What stands between live wire and iron in each slot of our stator? That is your part, 36,000 a year.

The stack is 60 long and may come out 0.6 over. Measured from the motor's axis, a slot runs from radius 28.5, where it is 7.8 wide, to 40.6, where it is 14.3, with straight sides and corners rounded 0.5 and 0.75. It opens to the bore by a 2.8 mouth, through which the winding needle works. A wedge closes the mouth afterwards and needs something to lie on. At both ends the wire crosses 5 mm above the stack. The drive feeds 400 V, and wire must stay 2.8 mm from iron along any surface. Wire temperature is estimated at 133 °C. Every tenth of thickness costs turns.

Film takes the least room from the copper, so the liner is 0.25 PET, laser-cut flat and folded hot into a channel that follows the slot's floor and both sides.

Its edges turn in under the tooth tips as two lips, each about 2.5 wide. They insulate the tips and give the wedge its bed, and the 2.8 mouth stays open for the needle.

The liner is 67 long and stands 3.5 out at each end. On a stack that is 0.6 too long, 3.2 still remain, over the 2.8 asked and below the wire's crossing at 5.

One point is short: PET is usually rated for 130 °C, and the wire is estimated at 133. A heat run must settle whether the film can stay or a hotter grade is needed.

The model, in CadQuery:

```python
"""Slot liner. A folded channel along z that lines the slot's floor and both teeth; its lips turn in under the tooth tips."""

import math
import cadquery as cq

STACK_L = 60
SLOTS, TOOTH_W, SLOT_MOUTH, SLOT_FROM, SLOT_TO, SLOT_CORNER, TIP_CORNER = 12, 7.2, 2.8, 28.5, 40.6, 0.75, 0.5
SLOT_ANGLE = 360 / SLOTS
LINER_T, LINER_OVER = 0.25, 3.5  # the overhang leaves 3.2 from wire to iron on a stack that is 0.6 too long
LINER_L = STACK_L + 2 * LINER_OVER


def tan(degrees):
    return math.tan(math.radians(degrees))


def slot_half(u, inset=0):
    """Half the width of a stator slot at u along its middle, inset from the teeth."""
    return u * tan(SLOT_ANGLE / 2) - (TOOTH_W / 2 + inset) / math.cos(math.radians(SLOT_ANGLE / 2))


def slot_room(inset=0):
    """A slot without its mouth, along x, inset from the iron, as long as the liner."""
    half = [(u, slot_half(u, inset)) for u in (SLOT_FROM + inset, SLOT_TO - inset)]
    return (
        cq.Workplane("XY")
        .polyline([(u, -v) for u, v in half] + half[::-1])
        .close()
        .extrude(LINER_L)
        .edges("|Z and >X")
        .fillet(SLOT_CORNER - inset)
        .edges("|Z and <X")
        .fillet(TIP_CORNER - inset)
    )


mouth = (
    cq.Workplane("XY")
    .center(SLOT_FROM, 0)
    .rect(4 * LINER_T, SLOT_MOUTH)
    .extrude(LINER_L)
)

result = slot_room().cut(slot_room(LINER_T)).cut(mouth)
```
